A strobe's cord enters an underwater camera housing through its flat rear wall and should run upward along the wall. Design the fitting that turns the corner; 400 a year.

Datum: the wall's outer face and the axis of the hole.
- Wall: 22 mm thick, clear plastic, with a 10.1 mm through hole. A second hole, 3.1 mm wide and 7 mm deep, lies 9.7 mm from the first, at a right angle to the cord's direction and, seen from outside with the cord running up, to the left.
- Cord socket: M10 x 1 stem, 6 mm long, with a 17 mm flange and a 12 x 1.5 mm face O-ring. Its axis is parallel to the wall, 15 mm out.
- A 3 mm cable passes through to the inside.
- Seal against 6 bar of seawater with another 12 x 1.5 mm ring.
- A tug of 50 N on the cord, 40 mm from the hole's axis, must not turn the fitting.

Brass machines well and, nickel plated, stands seawater. The stem is turned, and the head and a 22 mm hexagon are milled.

The M10 x 1 stem is 26 mm long: 22 for the wall, 3 for a thin nut and 1 to spare. A step 12 mm wide and 1.2 mm high meets the wall and squeezes the 1.5 mm ring by 20%.

The tug makes 2 Nm, which a nut's friction should not have to hold. A 3 mm dowel is pressed into a 2.98 mm hole in the hexagon, outside the ring, and enters the wall's second hole. It takes 2,000/9.7 = 206 N, or 29 MPa in shear; its bending is to be tested.

The head is 18 mm wide, with a flat 7.5 mm from the axis for the socket's ring. An M10 hole 10 mm deep meets a 5 mm passage up the stem, which leaves the cable room to turn.

CAD program (FreeCAD, mm):

```python
"""Elbow."""

import math

import FreeCAD as App
import Part
from FreeCAD import Vector

GLAND_M = 10
GLAND_H = 6.2
STEP_D = 12
STEP_H = 1.2
NECK_D = 8.6
PASSAGE_D = 5
ELBOW_AF, ELBOW_D, ELBOW_H, ELBOW_L, ELBOW_FLAT, ELBOW_AXIS = 22, 18, 24, 26, 7.5, 15
ELBOW_PIN_R = 9.7
ELBOW_PIN_IN = 3
DOWEL_HOLE = 2.98


def threaded_stem(length):
    """M10 x 1 below a step that sets the squeeze of the O-ring round it."""
    profile = [
        (0, STEP_H),
        (STEP_D / 2, STEP_H),
        (STEP_D / 2, 0),
        (NECK_D / 2, 0),
        (NECK_D / 2, -1.6),
        (GLAND_M / 2, -1.6),
        (GLAND_M / 2, 0.7 - length),
        (NECK_D / 2, -length),
        (0, -length),
    ]
    points = [Vector(x, 0, z) for x, z in profile]
    face = Part.Face(Part.makePolygon(points + points[:1]))
    return face.revolve(Vector(0, 0, 0), Vector(0, 0, 1), 360)


def elbow_head():
    r = ELBOW_D / 2
    head = Part.makeBox(
        ELBOW_FLAT + r, ELBOW_D, ELBOW_H - GLAND_H, Vector(-r, -r, GLAND_H)
    )
    upright = [e for e in head.Edges if e.BoundBox.ZLength > 1]
    head = head.makeFillet(2, [e for e in upright if e.CenterOfMass.x > ELBOW_FLAT - 0.01])
    upright = [e for e in head.Edges if e.BoundBox.ZLength > 1]
    return head.makeFillet(r - 0.1, [e for e in upright if e.CenterOfMass.x < 0.01 - r])


hex_r = ELBOW_AF / 2 / math.cos(math.radians(30))
corners = [
    Vector(
        hex_r * math.cos(math.radians(30 + 60 * i)),
        hex_r * math.sin(math.radians(30 + 60 * i)),
        STEP_H,
    )
    for i in range(6)
]
hexagon = Part.Face(Part.makePolygon(corners + corners[:1]))
elbow = (
    hexagon.extrude(Vector(0, 0, GLAND_H - STEP_H))
    .fuse(elbow_head())
    .fuse(threaded_stem(ELBOW_L))
    .removeSplitter()
)

passage = Part.makeCylinder(PASSAGE_D / 2, ELBOW_L + ELBOW_AXIS, Vector(0, 0, -ELBOW_L))
port = Part.makeCylinder(
    GLAND_M / 2, 10, Vector(ELBOW_FLAT, 0, ELBOW_AXIS), Vector(-1, 0, 0)
)
pin_hole = Part.makeCylinder(
    DOWEL_HOLE / 2, ELBOW_PIN_IN + 0.5, Vector(0, ELBOW_PIN_R, STEP_H)
)

result = elbow.cut(passage).cut(port).cut(pin_hole).removeSplitter()
Part.show(result)
```
